- Slides on two upright 12 mm rods and holds the fixed axle of a robot's hub-motor wheel.
- Datum: axle line, midway between the rods; y along the robot, z up, in mm. Rods at y = ±45.
- Each rod runs in two ball bushes, 21 outside and 30 long, rated 410 N, with an 8 spacer between; they must not creep out.
- Axle: 16.9 across, with level flats 14 apart. A plate clamps it from below with four M5 screws, ±10 across and ±16 along.
- The springs' seat washers, 24 across, lie round the rods at z = 68.5.
- Stops: pads at y = ±69, faces at z = 15.5, met after 8 of rise; 33 wide rings round the rods, tops at z = −21.5, met after 15 of drop.
- Above the pads it passes a floor opening 124 × 44.
- Load: 120 N at the wheel, 56 outboard; 320 N at worst. Motor torque: 18 N·m peak; wheel radius 82.5.
- 2,000 a year.

The wheel's overhang decides the height. Bush centres are 38 mm apart, so the worst wheel load puts 320 × 56 / 38 / 2 = 236 N on each bush, within its 410 N. Peak torque at the same moment would bring one lower bush to about 490 N, which is to be tested. The towers round the rods are 75 mm high for this, which leaves 3.5 mm at each end of the 68 mm stack. There I cut grooves for 21 mm circlips, so no bush needs a press fit.

I mill it from 6061-T6 flat bar, 40 mm thick, and anodise it. Axle slot and bores are cut in one set-up, which keeps the wheel square to its rods.

The slot is 17 mm wide and 13.5 mm deep. The 14 mm flats therefore stand out by 0.5 mm and the clamp grips them, not the block; the flats take the motor's reaction. Between the towers the block is only 26 mm high, to save weight. Wings 14 mm thick reach out to y = ±75 to meet the pads.

CAD program (FreeCAD, mm):

```python
"""Carriage."""

import FreeCAD as App
import Part
from FreeCAD import Vector

BOTH = (-1, 1)


def grid(xs, ys):
    return [(x, y) for x in xs for y in ys]


def four(x, y, centre=(0, 0)):
    return [(centre[0] + a * x, centre[1] + b * y) for a in BOTH for b in BOTH]


CORE = {3: 2.5, 4: 3.3, 5: 4.2, 6: 5}
BEVEL = 0.5
ROD_Y = 45
CARRIAGE_W, CARRIAGE_H, TOWER_END, WING_END, WING_H, SADDLE_END, SADDLE_H = 40, 75, 60, 75, 14, 28, 26
BUSH_D = 21
BUSH_L = 30
BUSH_SPACER_L = 8
CIRCLIP_GROOVE_D = 22
CIRCLIP_GROOVE_W = 1.1
BUSH_SUNK = (CARRIAGE_H - BUSH_SPACER_L) / 2 - BUSH_L
AXLE_FLATS = 14
AXLE_SLOT = 17
CLAMP_GAP = 0.5
CLAMP_SCREWS, CLAMP_THREAD = four(10, 16), 14


def outline(x, *corners):
    """A closed outline through corners (y, z) at x."""
    points = [Vector(x, y, z) for y, z in corners]
    return Part.Face(Part.makePolygon(points + points[:1]))


def tapped(spots, thread, depth):
    """Blind threads, drawn at the major diameter, with the tap drill's run-out."""
    return pins(spots, 0, depth, thread) + pins(spots, 0, depth + thread / 2 + 1, CORE[thread])


def block(xs, ys, zs):
    return Part.makeBox(xs[1] - xs[0], ys[1] - ys[0], zs[1] - zs[0], Vector(xs[0], ys[0], zs[0]))


def pins(spots, low, high, diameter):
    """Upright cylinders."""
    return [Part.makeCylinder(diameter / 2, high - low, Vector(x, y, low)) for x, y in spots]


def make_carriage():
    """Origin: the middle of its underside."""
    half = [(WING_END, 0), (WING_END, WING_H), (TOWER_END, WING_H), (TOWER_END, CARRIAGE_H), (SADDLE_END, CARRIAGE_H), (SADDLE_END, SADDLE_H)]
    profile = outline(-CARRIAGE_W / 2, *half, *[(-y, z) for y, z in reversed(half)])
    carriage = profile.extrude(Vector(CARRIAGE_W, 0, 0))
    carriage = carriage.cut(block((-CARRIAGE_W, CARRIAGE_W), (-AXLE_SLOT / 2, AXLE_SLOT / 2), (0, AXLE_FLATS - CLAMP_GAP)))

    rods = grid([0], (-ROD_Y, ROD_Y))
    carriage = carriage.cut(pins(rods, 0, CARRIAGE_H, BUSH_D))
    carriage = carriage.makeChamfer(BEVEL, [e for e in carriage.Edges if isinstance(e.Curve, Part.Circle)])

    for z in (BUSH_SUNK - CIRCLIP_GROOVE_W, CARRIAGE_H - BUSH_SUNK):
        carriage = carriage.cut(pins(rods, z, z + CIRCLIP_GROOVE_W, CIRCLIP_GROOVE_D))
    for hole in tapped(CLAMP_SCREWS, 5, CLAMP_THREAD):
        carriage = carriage.cut(hole)
    return carriage


result = make_carriage()
Part.show(result)
```
